Where a gripper's piston rod leaves its cylinder, something must guide it, hold the air and stop the piston. Heights are in mm from the cylinder's ceiling, up positive.

- The wall above the ceiling is aluminium 6061-T6, 3.6 thick, with an 11.5 mm hole, chamfered 0.3 at its lower edge. Levers sweep just over it, so nothing may stand higher.
- The rod is hardened and ground, 6.96 in diameter, and strokes 6.6.
- The seal is an O-ring 6.5 x 1.5, holding 8 bar.
- The rising piston has a recess 14.6 wide. Its floor must be stopped at −3.9, with up to 393 N.
- The space is greased once, at assembly.
- 1,500 a year.

The hardened rod wants a softer partner that runs well on little grease, so I turn the bush from phosphor bronze.

The wall alone is too thin for two bearing lands and a seal. The bush therefore hangs down into the piston's recess and uses the whole 7.5 mm between the stop height and the wall's top. The seal's groove, 1.9 mm wide, sits in the middle with a 2.8 mm land on each side, and the 7 mm bore gives the rod 0.04 mm of play.

The upper part is 11.53 mm in diameter, a 0.03 mm press in the wall. Sealant on this seat keeps the air from creeping round the outside of the bush. The press closes the upper land's bore by about 0.01 mm, which would leave the rod only 0.03 mm of play. So the bush goes in on a mandrel, and its bore is then gauged and, if tight, reamed to 7 H7 before the O-ring goes in. Below the pressed part a 14 mm collar bears on the ceiling. Piston and air both push the bush upward, so they seat it more firmly and never drive it out. The piston strikes about 96 mm² of the collar's underside, at 4 MPa. The collar passes the load to a narrower ring of the ceiling, about 39 mm² outside the hole's chamfer, at 10 MPa, which is still light for the aluminium.

The model, in build123d:

```python
"""Rod bush, the same way up as in the gripper.

z = 0 is the collar's underside, 3.9 below the cylinder's ceiling.
WELL_Z (the wall's top), CEILING_Z and BUSH_Z are heights from the gripper's base.
"""

from build123d import *

SIDES = (-1, 1)
UP = (Align.CENTER, Align.CENTER, Align.MIN)
DOWN = (Align.CENTER, Align.CENTER, Align.MAX)
LEAD = 0.3  # lead-in chamfers and broken edges
RUN = 0.04  # play of the guides
AXIAL_PLAY = 0.1
STROKE = 6  # of each jaw
ROD_ARM = 7.7
JAW_ARM = 7
WELL_Z = 22.9
LEVER_RATIO = ROD_ARM / JAW_ARM
PISTON_STROKE = round(STROKE * LEVER_RATIO, 2)
BORE_Z = 9.3  # where the piston seal's track begins
CLIP_Z = 1  # underside of the circlip that holds the cylinder's cap, from the gripper's base
CLIP_T = 1.2
CAP_Z = CLIP_Z + CLIP_T
CAP_LAND = 0.6
CAP_GROOVE_W = 1.3
CAP_H = CAP_GROOVE_W + 2 * CAP_LAND
FLOOR_Z = CAP_Z + CAP_H
AIR_GAP = 0.3  # left at each end of the stroke
PISTON_Z = FLOOR_Z + AIR_GAP
LAND = 0.8
PISTON_GROOVE_W = 2.2
PISTON_GROOVE_Z = BORE_Z + AXIAL_PLAY - PISTON_Z
PISTON_H = PISTON_GROOVE_Z + PISTON_GROOVE_W + LAND
CEILING_Z = PISTON_Z + PISTON_H + PISTON_STROKE + AIR_GAP
ROD_BORE, BUSH_L = 7, 7.5
BUSH_SEAT_D, BUSH_COLLAR_D = 11.5, 14
BUSH_D = BUSH_SEAT_D + 0.03
BUSH_Z = WELL_Z - BUSH_L
BUSH_COLLAR_H = CEILING_Z - BUSH_Z
ROD_GROOVE_D, ROD_GROOVE_W = 9.5, 1.9  # 12% squeeze on the stretched cord
ROD_D = ROD_BORE - RUN


def facing(normal, points):
    """Places on a face that looks along normal."""
    return Locations(*[Plane(origin=point, z_dir=normal).location for point in points])


def hole(d, depth, lead=0.0):
    """A hole at each current place, with a 45 degree lead-in."""
    Cylinder(d / 2, depth, align=DOWN, mode=Mode.SUBTRACT)
    if lead:
        Cone(d / 2, d / 2 + lead, lead, align=DOWN, mode=Mode.SUBTRACT)


def ring_groove(z, width, inner_d, outer_d):
    """A groove round the z axis, from z upward."""
    with BuildSketch(Plane.XZ) as section:
        with Locations((inner_d / 2, z)):
            Rectangle((outer_d - inner_d) / 2, width, align=Align.MIN)
    revolve(section.sketch, Axis.Z, mode=Mode.SUBTRACT)


with BuildPart() as bush:
    Cylinder(BUSH_COLLAR_D / 2, BUSH_COLLAR_H, align=UP)
    Cylinder(BUSH_D / 2, BUSH_L, align=UP)
    rims = bush.edges().filter_by(GeomType.CIRCLE).sort_by(Axis.Z)
    chamfer([rims[0], rims[-1]], LEAD)
    for side, z in zip(SIDES, (0, BUSH_L)):
        with facing((0, 0, side), [(0, 0, z)]):
            hole(ROD_BORE, BUSH_L, LEAD)
    ring_groove((BUSH_L - ROD_GROOVE_W) / 2, ROD_GROOVE_W, ROD_D, ROD_GROOVE_D)

result = bush.part
```
